A picker's carriage slides 120 mm along two parallel rods, and I need the rod. We build 800 machines a year with two in each, so 1,600.

Measure from the floor of the rear socket. That socket is 20 mm in bore and 35 mm deep. The front plate's socket, also 20 mm, is 4 mm deep, and its floor lies at 511 mm. Behind each floor is a 9 mm through hole on the axis with a counterbore for a screw head; the web under the head is 12 mm at the rear and 7 mm at the front.

Two ball bushes for a 20 mm shaft run on the rod, 75 mm apart. If the sprue jams they press with 1,300 N each, in opposite directions. One or two clamps with 20.06 mm bores are also moved along the rod at mould changes. The air is warm and dusty.

Balls run directly on this rod, so its surface must be hard, round and smooth. Ground, hardened 20 mm shaft steel comes that way from stock. It is sawn to 511 mm, and only the ends are worked.

The jam's couple is 1,300 N × 75 mm = 97 N m. Even if one section took all of it, 97,000 / 785 mm³ gives 124 MPa, which is low for this steel.

The rod is held by an M8 screw at each end, through the holes that are there. Each end has 19 mm of full thread in the core. An M8 × 25 at the rear and an M8 × 20 at the front both reach 13 mm into it, so neither bottoms. The screws pull the rod against the socket floors, which fixes the frame's length.

A 1 mm chamfer at both ends leads the rod into its sockets and keeps its edge from catching the balls when the bushes are slid on. There are no flats or grooves, so the clamps can stand anywhere.

CAD program (FreeCAD, mm):

```python
"""Guide rod."""

import FreeCAD as App
import Part
from FreeCAD import Vector

Z = Vector(0, 0, 1)
PITCH = {3: 0.5, 4: 0.7, 5: 0.8, 6: 1, 8: 1.25, 10: 1.5, 12: 1.75, 16: 2}
ROD_D = 20
ROD_REAR = -88
ROD_SEAT = 4
FRONT_X = -615
FRONT_T = 20
ROD_L = ROD_REAR - (FRONT_X + FRONT_T - ROD_SEAT)


def hole(shape, point, way, d, depth):
    return shape.cut(Part.makeCylinder(d / 2, depth, point, way))


def tapped(shape, point, way, d, depth):
    """A blind tapped hole; its drill goes three pitches deeper."""
    shape = hole(shape, point, way, d, depth)
    return hole(shape, point, way, d - PITCH[d], depth + 3 * PITCH[d])


part = Part.makeCylinder(ROD_D / 2, ROD_L)
part = part.makeChamfer(1, [e for e in part.Edges if isinstance(e.Curve, Part.Circle)])
part = tapped(part, Vector(0, 0, 0), Z, 8, 19)
part = tapped(part, Vector(0, 0, ROD_L), Vector(0, 0, -1), 8, 19)

result = part
Part.show(result)
```
